In a toy robot that rolls on wheels in its feet, this part joins the torso to the right leg, makes the leg rock, and carries the heel roller. In mm (x out from the middle, y back from the hip axis, z above the floor), the torso has front and back sockets 3 wide at x 11, z 75 to 83, with mouths at y −17 and 14.6; the hip pin is 3 mm at z 78; a 3.2 mm crank pin circles at 3 mm radius round an axle at y −12, z 12, and must be held fore and aft but free up and down; the 13 mm roller spans x 15.5 to 43.5 at y 26, z 6.5 on a 2 mm axle. Leg cover and crank leave x 9.4 to 13 where they face the part, the side carries 55 N and the crank pin pushes with 15 N, and no finger may pass the sole's 21 mm roller window, which moves 3.4 each way; 100,000 a year.

One flat plate can reach all four places, so the frame is a 2.8 mm plate of PA6 at x 9.6 to 12.4. It clears the leg cover by 0.2 mm and the crank by 0.6 mm. Nylon is tough under a fall, and the crank pin slides well on it.

- **Torso:** tabs at front and back enter the sockets, and the closed torso traps the frame. A 3 mm flange along the top stiffens it.
- **Crank:** a slot 3.4 mm wide, open below, holds the pin fore and aft. Its prongs are 4.5 mm wide. With the pin at its lowest, 15 N × 10 mm / 9.45 mm³ = 16 MPa.
- **Roller:** the axle is pressed into a 1.9 mm bore, which a boss lengthens to 8.1 mm because the axle is held at one end only.
- **Fingers:** a hood arches over the roller. Its two aprons lie just above the sole and cover the window as the foot moves, but for a slit of about 3 mm behind them when the foot is fully back, too narrow for a finger.

The hood and flange stand on the same side, so the tool opens straight.

CAD program (CadQuery, mm):

```python
"""Right hip frame."""

import math
import cadquery as cq

WALL = 1.8
BOSS_DRAFT = 0.6
GAP = 0.1
BOSS_D = 4.6
LEAD_IN = 0.5
SKIRT_Z = 71.7
HIP_Z = 78
HIP_AXLE_D = 3
FRAME_X, FRAME_T = 9.6, 2.8
FRAME_PRONG, FRAME_SHANK = 4.5, 7.5  # a prong's width, and half that of the shank under the torso
FRAME_SEAT_Y, FRAME_SEAT_Z, FRAME_TOP = (-17, 14.6), 79, 85.5
ROLLER, ROLLER_D, ROLLER_X = (26, 6.5), 13, (15.5, 43.5)
ROLLER_HUB = 23.2
APRONS = [(12.5, 6), (36.9, 7.2)]  # the tips of the roller's hood, which leave no gap in the sole's window wide enough for a finger through the whole stride
SHAFT_D = 2
KNURL_BITE = 0.1  # the roller axle's knurled end is this much wider than its bore
WHEEL_D = 24
WHEEL = (-12, WHEEL_D / 2)
CRANK_PIN_D = 3.2


def across(x):
    """The workplane square to the x axis, at that coordinate."""
    return cq.Workplane("YZ", origin=(x, 0, 0))


def profile(x, outline):
    """The outline as a wire of lines and arcs; a corner's third number is its radius."""
    spots = [cq.Vector(p[0], p[1]) for p in outline]
    bends = []
    for k, p in enumerate(outline):
        radius = p[2] if len(p) > 2 else 0
        arrives = (spots[k] - spots[k - 1]).normalized()
        leaves = (spots[(k + 1) % len(spots)] - spots[k]).normalized()
        run = radius * math.tan(arrives.getAngle(leaves) / 2)
        start, end = spots[k] - arrives * run, spots[k] + leaves * run
        bends.append(((start.x, start.y), (end.x, end.y), radius))
    wire = across(x).moveTo(*bends[0][1])
    for start, end, radius in bends[1:] + bends[:1]:
        wire = wire.lineTo(*start)
        if radius:
            wire = wire.tangentArcPoint(end, relative=False)
    return wire.close()


def bar(start, end, y0, y1, z0, z1):
    """A rectangular bar along x; its sides lean in from the start by the draft angle."""
    return (
        across(start)
        .moveTo((y0 + y1) / 2, (z0 + z1) / 2)
        .rect(y1 - y0, z1 - z0)
        .extrude(end - start, taper=BOSS_DRAFT)
    )


def cone(start, end, spot, d, lean):
    """A drafted boss or hole along x, d across at its start."""
    length = abs(end - start)
    tip_radius = d / 2 - length * math.tan(math.radians(lean))
    return cq.Workplane(
        obj=cq.Solid.makeCone(d / 2, tip_radius, length, cq.Vector(start, *spot), cq.Vector(math.copysign(1, end - start), 0, 0))
    )


def roller_hood():
    """Arches over the heel roller; an apron before it and one behind lie just above the sole's window, and keep fingers out."""
    root, end, y = FRAME_X + FRAME_T, ROLLER_X[1] + LEAD_IN, ROLLER[0]
    room_d, thick = ROLLER_D + 0.9, WALL + GAP
    wedge = (
        across(root)
        .polyline([*((tip, under + LEAD_IN) for tip, under in APRONS), (y, 30)])
        .close()
        .extrude(end - root)
    )
    hood = cone(root, end, ROLLER, room_d + 2 * thick, BOSS_DRAFT).intersect(wedge)
    for tip, under in APRONS:
        hood = hood.union(bar(root, end, min(tip, y), max(tip, y), under, under + thick))
    return hood.cut(cone(root, end, ROLLER, room_d, -BOSS_DRAFT))


def make_left_hip_frame():
    """Carries the hip axle; its fork reaches down to the crank pin, and its tail holds the heel roller and its hood."""
    front, back = FRAME_SEAT_Y
    y, slot, low, high = WHEEL[0], CRANK_PIN_D / 2 + GAP, SKIRT_Z + 2.6, FRAME_TOP
    tab_low, tab_high, face = FRAME_SEAT_Z - 3.9, FRAME_SEAT_Z + 3.9, FRAME_X + FRAME_T
    wide, (fore, aft) = slot + FRAME_PRONG, APRONS
    fork = [(y - wide, 7, 1), (y - slot, 7, 0.8), (y - slot, 19, 1.6), (y + slot, 19, 1.6), (y + slot, 7, 0.8), (y + wide, 7, 1), (y + wide, 18.5, 4)]
    tail = [(fore[0], 10.5), fore, (ROLLER[0] - 3.5, fore[1]), (ROLLER[0] - 2, ROLLER[1] - 3, 1.5), (ROLLER[0] + 2, ROLLER[1] - 3, 1.5), (ROLLER[0] + 4, aft[1]), aft, (aft[0], 10), (ROLLER[0] + 6, 15.5, 5), (5, 26, 8)]
    rear = [(FRAME_SHANK, low, 2), (back - GAP, low), (back - GAP, tab_low), (back + 3, tab_low, 1.2), (back + 3, tab_high, 1.2), (back - GAP, tab_high), (back - GAP, high, 1)]
    ahead = [(front + GAP, high, 1), (front + GAP, tab_high), (front - 4, tab_high, 1.2), (front - 4, tab_low, 1.2), (front + GAP, tab_low), (front + GAP, low), (-FRAME_SHANK, low, 2), (-5.5, 42, 30), (-7.5, 29, 8), (y - wide, 22.5, 4)]
    boss_end = (sum(ROLLER_X) - ROLLER_HUB) / 2 - 2 * GAP

    hip_bore = across(FRAME_X).moveTo(0, HIP_Z).circle((HIP_AXLE_D + GAP) / 2).extrude(FRAME_T)
    hip_lead_in = cone(FRAME_X, FRAME_X + LEAD_IN + GAP, (0, HIP_Z), HIP_AXLE_D + GAP + 2 * LEAD_IN, 45)
    roller_bore = across(FRAME_X).moveTo(*ROLLER).circle((SHAFT_D - KNURL_BITE) / 2).extrude(boss_end - FRAME_X)

    return (
        profile(FRAME_X, fork + tail + rear + ahead)
        .extrude(FRAME_T)
        .union(cone(boss_end, face, ROLLER, BOSS_D, -BOSS_DRAFT))
        .union(roller_hood())
        .union(bar(face, face + 3, front + 1.5, back - 1.5, high - 2, high))
        .cut(hip_bore)
        .cut(hip_lead_in)
        .cut(roller_bore)
    )


part = make_left_hip_frame()

result = part.mirror("YZ")
```
